A docking station pushes a 20 mm water nozzle into the nose of a cleaning robot several times a shift. This piece closes the inlet when no nozzle is there, and must open and shut without any drive. It lies in a recess with round ends, 131 x 73 mm and about 3.5 mm deep, on a plastic ledge about 7 mm wide; behind it is a cup of 116 x 58 mm, 11.5 mm deep. The robot may stop some way to the left or right of the nozzle. Expect splashes, daylight and cleaning agents, and make 300 a year.

The nozzle itself can do the opening if the piece is soft and slit. I cut it from 3 mm EPDM sheet, which stands water and daylight, with a simple knife. It has round ends and measures 130 x 72 mm, so it drops into the recess with half a millimetre all round and lies just below the surface. It is glued to the ledge.

Two slits, 2 mm wide, cross in the middle. The long one is 104 mm because the robot's error is mostly sideways; the upright one is 48 mm. They leave four tongues that fold into the cup and spring back. Each slit stops 5 to 6 mm short of the cup's edge, so the tongues bend in free rubber and don't pull at the glue.

The slits let a little dust and splash through. I accept that, since nothing here has to be tight.

The part in CadQuery (millimetres):

```python
"""Fill flap."""

import cadquery as cq

FLAP_SIZE = (130, 72)
FLAP_T = 3


def make_fill_flap():
    flap = cq.Workplane("XY").slot2D(*FLAP_SIZE).extrude(FLAP_T)
    # the dock's nozzle pushes through the slits
    slits = (
        cq.Workplane("XY")
        .slot2D(104, 2)
        .extrude(FLAP_T)
        .union(cq.Workplane("XY").slot2D(48, 2, 90).extrude(FLAP_T))
    )
    return flap.cut(slits)


result = make_fill_flap()
```
